Users swap the drone's battery by hand, from below, without tools. This part is the case that holds the cell and hangs from the frame. Datum: cell's middle in plan, z = 0 at the drone's cage joint, front -y; mm.

The pouch cell is 46 x 18 x 7, long side along x, with a 2 thick foam pad squeezed to 1.4 on top. Two 1.5 leads leave side by side through the front at x = 20.5, z = -13. A PP lid, 0.7 thick, closes the case; frame posts stop its top at z = -9.2. Its ends reach x = ±25.3.

The frame offers a bar at each end: inner face at x = ±27.3, 1.2 thick, top at z = 3.2, 12 clear along y.

It must hold 10 N pulled straight down, or the same in a crash, and survive daily swaps. Annual quantity 100,000.

Daily swaps call for springs that don't tire, and the lid is PP, so PP serves for both the latches and a weld. Injection moulding makes tray and latches in one piece.

The bay is 47.4 x 18.8 x 8.4: cell, pad and a little play. Walls are 0.7, with four vents in the floor and a notch for the leads.

A latch rises from a wide foot beside each end. It is 1.3 thick, 21 from root to hook, and narrows from 9 to 6.8. Its square barb overlaps the bar by 1.1. Snapping in bends it by that much, a strain of 1.5 x 1.3 x 1.1 / 21² = 0.5 %, which PP stands again and again. A ramp above the barb pushes the latch in; a pinch frees it, and the lid's end stops it from being overbent.

At 10 N each latch carries 5 N, 1.3 off its middle: about 4 MPa with the pull itself.

CAD program (CadQuery, mm):

```python
"""Battery holder."""

from math import radians, tan
import cadquery as cq

WALL = 0.9
PP_WALL = 0.7
DRAFT, SHUT_LEAN = 0.6, 3  # edges along which a mould's halves shut on each other lean more
LEAD_IN = 0.3
PLAY = 0.2
SEAM = 3.2
CELL_L = 46
CELL_W = 18
CELL_T = 7
CELL_PLAY, CELL_END_PLAY, CELL_SWELL = 0.4, 0.7, 1.4  # room to each side, at each end and above
HOLDER_BOTTOM = -19
CELL_Z = HOLDER_BOTTOM + PP_WALL
HOLDER_TOP = CELL_Z + CELL_T + CELL_SWELL
HOLDER_VENTS, HOLDER_VENT = (-12, -4, 4, 12), (5, 12)
LEADS_X, LEADS_Z = 20.5, -13  # where the leads leave the pack's front wall
LATCH_X = 27.2
LATCH_W = 9
LATCH_T = 1.3
LATCH_GAP = 1.2
LATCH_ROOT, LATCH_FOOT_W = HOLDER_BOTTOM + LATCH_T, 12  # the latch narrows from its root up
HOOK_Z, BARB, BARB_LAND, BARB_IN = SEAM + 0.1, 1.2, 0.5, 30  # the barbs lie square on the frame's bars
BATTERY_WIRE = 1.5
SLOPE, SHUT_SLOPE = tan(radians(DRAFT)), tan(radians(SHUT_LEAN))


def oblong(x0, x1, y0, y1, radius=0):
    sketch = cq.Sketch().polygon([(x0, y0), (x1, y0), (x1, y1), (x0, y1), (x0, y0)])
    if radius:
        sketch = sketch.vertices().fillet(radius).reset()
    return sketch


def tapered(sketch, z0, z1, draft=DRAFT):
    """The sketch, laid at z0 and drawn to z1, narrowing by the draft."""
    return cq.Workplane("XY", origin=(0, 0, z0)).placeSketch(sketch).extrude(z1 - z0, taper=draft)


def wedge(x0, x1, y0, y1, tip, root):
    """A block with this plan at its tip, which grows toward its root by the lean of a shut-off."""
    grown = abs(root - tip) * SHUT_SLOPE
    return tapered(oblong(x0 - grown, x1 + grown, y0 - grown, y1 + grown), root, tip, SHUT_LEAN)


def bay_plan(grown=0):
    x, y = CELL_L / 2 + CELL_END_PLAY + grown, CELL_W / 2 + CELL_PLAY + grown
    return oblong(-x, x, -y, y, max(LEAD_IN + grown, 0))


def leads_notch(bottom, play=0, draft=DRAFT):
    half, wall = BATTERY_WIRE + play, -CELL_W / 2 - CELL_PLAY
    return tapered(oblong(LEADS_X - half, LEADS_X + half, wall - PP_WALL - play, wall + PLAY + play), HOLDER_TOP, bottom, draft)


def holder_room():
    return tapered(bay_plan(), HOLDER_TOP, CELL_Z).union(leads_notch(LEADS_Z - BATTERY_WIRE / 2, 2 * PLAY, SHUT_LEAN))


def latch_face(z, inset=0):
    """A point (x, z) on a latch's outer face, which leans out by the draft, or so far inside it."""
    return LATCH_X - inset + (z - HOOK_Z) * SLOPE, z


def latch_width(x0, x1, top):
    """All that lies between a latch's flanks, from its root up."""
    return tapered(oblong(x0, x1, -LATCH_W / 2, LATCH_W / 2), LATCH_ROOT, top, SHUT_LEAN)


def latch_foot_width(x0, x1):
    """All that lies between the flanks of a latch's foot, which go on up the end wall as a pad."""
    return wedge(x0, x1, -LATCH_FOOT_W / 2, LATCH_FOOT_W / 2, HOLDER_BOTTOM, HOLDER_TOP)


def latch():
    """A spring arm that rises from a foot beside the end wall. Its barb has a ramp above and a square face below."""
    wall, root, beyond = CELL_L / 2 + CELL_END_PLAY + PP_WALL / 2, LATCH_ROOT, LATCH_X + 3 * BARB
    tip = HOOK_Z + BARB_LAND + (BARB + LATCH_T / 2) / tan(radians(BARB_IN))
    pad, _ = latch_face(HOLDER_TOP, LATCH_T + LATCH_GAP)
    above_foot = (
        cq.Workplane("XY", origin=(0, 0, root))
        .placeSketch(oblong(pad + LATCH_GAP / 2, 2 * beyond, -CELL_W, CELL_W))
        .extrude(tip - root)
    )
    flanks = latch_foot_width(wall - 1, beyond).cut(above_foot).union(latch_width(wall, beyond, tip + PLAY))
    return (
        cq.Workplane("XZ", origin=(0, LATCH_W, 0))
        .polyline([
            (wall, HOLDER_BOTTOM), latch_face(HOLDER_BOTTOM), (LATCH_X, HOOK_Z), (LATCH_X + BARB, HOOK_Z), (LATCH_X + BARB, HOOK_Z + BARB_LAND),
            (LATCH_X - LATCH_T / 2, tip), latch_face(tip, LATCH_T), latch_face(root, LATCH_T), (pad + (HOLDER_TOP - root) * SLOPE, root),
            (pad, HOLDER_TOP), (wall, HOLDER_TOP),
        ])
        .close()
        .extrude(2 * LATCH_W)
        .edges(cq.selectors.BoxSelector((0, -1, root - PLAY), (beyond, 1, root + PLAY)))
        .fillet(LEAD_IN)
        .intersect(flanks)
    )


vents = (
    cq.Workplane("XY", origin=(0, 0, HOLDER_BOTTOM))
    .pushPoints([(x, 0) for x in HOLDER_VENTS])
    .rect(*HOLDER_VENT)
    .extrude(2 * WALL)
    .edges("|Z")
    .fillet(1.5)
)

arm = latch()
holder = (
    tapered(bay_plan(PP_WALL), HOLDER_TOP, HOLDER_BOTTOM)
    .union(arm)
    .union(arm.rotate((0, 0, 0), (0, 0, 1), 180))
    .cut(holder_room())
    .cut(vents)
)

result = holder
```
